We need the core of a small caster wheel for a household floor robot, 10,000 a year. It turns on a fixed 3 mm stainless pin between two fork cheeks that stand 16.7 mm apart at the axle. A soft tread ring is stretched over it: the ring is 15 mm wide, 28 mm outside when fitted, with a free bore of 21.2 to 21.5 mm, and it should end up stretched by 2 to 4 per cent. The load is 30 N at most, at about 280 rpm. Nobody will oil it, and it runs through water and fine dust.

The bore is the bearing here, so the material has to run dry on steel. Acetal does, and it hardly swells in water. Over the full 16 mm hub the pressure is 30/(3 × 16) = 0.6 MPa, which is low at this speed. The bore is 3.2 mm, 0.2 mm over the pin.

The hub is as long as the cheeks allow, leaving about 0.35 mm each side, so the wheel cannot tilt far on its pin. The rim is 22 mm across and 15 mm wide, which stretches the tread's bore by 2 to 4 per cent.

A solid core would sink and go out of round as it cools. Hub and rim are instead joined by a 2 mm web in the middle, with a rim wall just under 2 mm. Both faces are alike, so the injection mould parts at the middle and the wheel fits either way round.

CAD program (FreeCAD, mm):

```python
"""Caster wheel."""

import FreeCAD as App
import Part
from FreeCAD import Vector

CASTER_W = 16
CASTER_RIM_D = 22

r, half = CASTER_RIM_D / 2, CASTER_W / 2

# A profile of corners (radius, z) revolved about z.
corners = [
    (1.6, -half),
    (3.6, -half),
    (3.7, -1),
    (r - 1.9, -1),
    (r - 1.8, 0.5 - half),
    (r - 0.07, 0.5 - half),
    (r, 0),
    (1.6, 0),
]
points = [Vector(u, 0, v) for u, v in corners]
profile = Part.Face(Part.makePolygon(points + points[:1]))
part = profile.revolve(Vector(0, 0, 0), Vector(0, 0, 1), 360)

# Round the two circles at the floor of the recess.
floor_edges = [
    e for e in part.Edges
    if isinstance(e.Curve, Part.Circle) and abs(e.CenterOfMass.z + 1) < 1e-4
]
part = part.makeFillet(1, floor_edges)

part = part.fuse(part.mirror(Vector(0, 0, 0), Vector(0, 0, 1))).removeSplitter()

result = part
Part.show(result)
```
